A robot's tool flange hangs on this part, whose bending is read by bonded strain gauges to give the force on the tool. We need 3,000 a year.
- Range: 30 N in any direction and 10 Nm about any axis. 30 N along the axis should give at least 50 microstrain.
- Wrist side: a flat wall in a 59 mm bore, open inside Ø30. Eight M3 screws come through it on a 40 mm circle, in pairs 11° either side of 20°, 110°, 200° and 290°.
- Tool side: a Ø24 seat, 6 mm from that wall, with a Ø7.98 pilot and six M3 threads on a 15.5 mm circle, from 30°. Outside Ø42 the tool flange's back lies 6.17 mm from the wall.
- Overload: four Ø4 shoulder screws stand in the tool flange on a 50 mm circle, at 20° and every 90°. Their Ø6 heads have their undersides 3.17 mm from the wall. Screws and flange back must stop the part after 0.15 mm sideways and 0.17 mm along the axis, in pull and in push.

Gauges need an elastic metal that strains well before it yields, so I take 7075-T6. The disc is turned, then screwed down by its pads while the beams are milled.

Four beams, 3 mm wide and 5.5 mm high, run 13 mm from the hub to thin leaves. Each 0.8 mm leaf spans two pads and gives way, so the beam bends like a cantilever. At 30 N along the axis a beam carries 7.5 N: 7.5 x 13 / 15.1 mm³ = 6.4 MPa, or about 90 microstrain at its root. A tilt of 10 Nm gives about 170 MPa there, against a yield near 500.

Only the four pads touch the wall; everything else is relieved by 0.5 mm. The pads hold the M3 threads. Each also has a 4.3 mm hole for a stop screw, with a 6.6 mm counterbore whose floor lies 3.34 mm from the wall. That leaves 0.15 mm sideways and 0.17 mm in pull. In push the flange's back lands on the pads, which are 6 mm high, also after 0.17 mm.

The model, in CadQuery:

```python
"""Sensor flexure. Four beams carry the strain gauges. Each ends in a thin leaf between two pads, so that it bends as a cantilever either way."""

import math
import cadquery as cq

SLIP = 0.04
LEAD_IN = 0.4
CLEAR = {2: 2.2, 2.5: 2.9, 3: 3.4, 6: 6.6}
FLEXURE = 6
FLEXURE_DIA = 59
FLEXURE_HUB, FLEXURE_PILOT, BEAM, LEAF, LEAF_AT, LEAF_FILLET = 25, 8, 3, 0.8, 25.5, 1.6
PAD_ANGLE = 20
PAD_ARC = 42
PAD_ROOT = 16.5
PAD_PROUD = 0.5
HUB_CIRCLE = 15.5
HUB_SCREWS = 6
PAD_CIRCLE = 40
PAD_SCREW_SPREAD = 11
STOP_CIRCLE = 50
STOP_LENGTH = 3
STOP_GAP, STOP_HOLE, STOP_COUNTERBORE = 0.17, 4.3, 6.6


def tan(angle):
    return math.tan(math.radians(angle))


def polar(radius, angle):
    return (radius * math.cos(math.radians(angle)), radius * math.sin(math.radians(angle)))


def pattern(circle, count, half_step=False):
    """Evenly spaced points on a bolt circle."""
    return [polar(circle / 2, (k + half_step / 2) * 360 / count) for k in range(count)]


def holes(places, dia, depth):
    """Cutter for holes from each place along +Z."""
    return cq.Workplane("XY").pushPoints(places).circle(dia / 2).extrude(depth)


STOP_FLOOR = FLEXURE - STOP_LENGTH + 2 * STOP_GAP
PAD_ANGLES, BEAM_ANGLE = [PAD_ANGLE + 90 * k for k in range(4)], PAD_ANGLE + 45


def pad_screws():
    return [polar(PAD_CIRCLE / 2, angle + side * PAD_SCREW_SPREAD) for angle in PAD_ANGLES for side in (-1, 1)]


def stops():
    return [polar(STOP_CIRCLE / 2, angle) for angle in PAD_ANGLES]


def flexure_window():
    """The window on one side of a beam that lies along +X: between beam, leaf, pad and hub, as far as the next beam."""
    corner, root = 45 - PAD_ARC / 2, math.degrees(math.asin(BEAM / FLEXURE_HUB))
    side = [polar(FLEXURE_HUB / 2, root), (LEAF_AT, BEAM / 2), (LEAF_AT, LEAF_AT * tan(corner)), polar(PAD_ROOT, corner)]
    other = [(y, x) for x, y in side]
    return (
        cq.Workplane("XY")
        .moveTo(*side[0])
        .lineTo(*side[1])
        .lineTo(*side[2])
        .lineTo(*side[3])
        .threePointArc(polar(PAD_ROOT, 45), other[3])
        .lineTo(*other[2])
        .lineTo(*other[1])
        .lineTo(*other[0])
        .threePointArc(polar(FLEXURE_HUB / 2, 45), side[0])
        .close()
        .extrude(FLEXURE)
        .edges("|Z")
        .fillet(LEAF_FILLET)
    )


flexure = (
    cq.Workplane("XY")
    .circle(FLEXURE_DIA / 2 - SLIP)
    .circle(FLEXURE_PILOT / 2)
    .extrude(FLEXURE)
    .faces("<Z")
    .edges(cq.selectors.RadiusNthSelector(-1))
    .chamfer(LEAD_IN)
)

# only the pads touch the housing
relief = cq.Workplane("XY").circle(PAD_ROOT - 1).extrude(PAD_PROUD)
sector = (
    cq.Workplane("XY")
    .polyline([(0, 0), *(polar(FLEXURE_DIA, side * (45 - PAD_ARC / 2)) for side in (-1, 1))])
    .close()
    .extrude(PAD_PROUD)
)
window = flexure_window()
flat = (
    cq.Workplane("XY")
    .box(5, FLEXURE_DIA / 2, FLEXURE, centered=(False, True, False))
    .translate((LEAF_AT + LEAF, 0, 0))
)

beam_angles = [BEAM_ANGLE + 90 * k for k in range(4)]
for angle in beam_angles:
    relief = relief.union(sector.rotate((0, 0, 0), (0, 0, 1), angle))
flexure = flexure.cut(relief)
for angle in beam_angles:
    flexure = flexure.cut(window.rotate((0, 0, 0), (0, 0, 1), angle))
    flexure = flexure.cut(flat.rotate((0, 0, 0), (0, 0, 1), angle))

result = (
    flexure
    .cut(holes(pad_screws(), 3, FLEXURE))
    .cut(holes(stops(), STOP_HOLE, FLEXURE))
    .cut(holes(stops(), STOP_COUNTERBORE, STOP_FLOOR))
    .cut(holes(pattern(HUB_CIRCLE, HUB_SCREWS, True), CLEAR[3], FLEXURE))
)
```
